- Sheets of this kind make the 40 mm long core that carries a servo motor's magnets and closes their flux.
- Datum: the shaft's axis.
- Shaft: steel, knurled seat of 17.04 mm. A keyway 4.2 mm wide, with its floor 7.6 mm above the axis, sets the poles' angle; one pole stands right above it.
- Magnets: ten, every 36°, 6.9 mm wide, with flat backs 12.03 mm from the axis, 0.03 mm of that for glue. Their crowns reach 29.8 mm in diameter, and nothing may stand beyond that.
- Torque is 3.82 N m at peak; speed is up to 4500 rpm.
- 1.6 million sheets a year.

Flat-backed magnets want flat seats, so the outline is a decagon, 24 mm across its flats. A small rib at each corner, 0.75 mm wide and 0.5 mm high, leaves about 0.06 mm beside each magnet. The magnets thus find their pitch without a jig, and the ribs stay far below the crowns.

The 17.00 mm bore presses on the seat by 0.04 mm, and this press fit carries the torque. A tab 4.1 mm wide reaches into the keyway and only sets the angle. It has 0.05 mm a side and 0.1 mm over the floor, so it never fights the press fit.

Between bore and flat there are 3.5 mm of steel, and the shaft behind them helps to carry the flux. At this number the sheet is stamped from 0.5 mm M400-50A, with bore and rim cut in one stroke so that they run true.

The part in build123d (millimetres):

```python
"""Rotor lamination."""

import math
from build123d import *

CORE_SEAT_D = 17  # knurled
CORE_KEYWAY = (4.2, 7.6)  # width and floor height; it clocks the poles
SHEET = 0.5
POLES = 10
ROTOR_FLATS = 24  # across the core's flats
ROTOR_RIB = (0.75, 0.5)  # width and height between two magnets
CORE_TAB = (CORE_KEYWAY[0] - 0.1, CORE_KEYWAY[1] + 0.1)


def pole_angles():
    return [90 + k * 360 / POLES for k in range(POLES)]


corner = pole_angles()[0] + 180 / POLES
with BuildPart() as lamination:
    with BuildSketch():
        RegularPolygon(ROTOR_FLATS / 2, POLES, major_radius=False, rotation=corner)
        with PolarLocations(ROTOR_FLATS / 2 / math.cos(math.pi / POLES), POLES, corner):
            RectangleRounded(2 * ROTOR_RIB[1], ROTOR_RIB[0], 0.3)
        Circle(CORE_SEAT_D / 2, mode=Mode.SUBTRACT)
        with Locations((0, CORE_TAB[1])):
            RectangleRounded(CORE_TAB[0], ROTOR_FLATS / 8, 0.3, align=(Align.CENTER, Align.MIN))
    extrude(amount=SHEET)

result = lamination.part
```
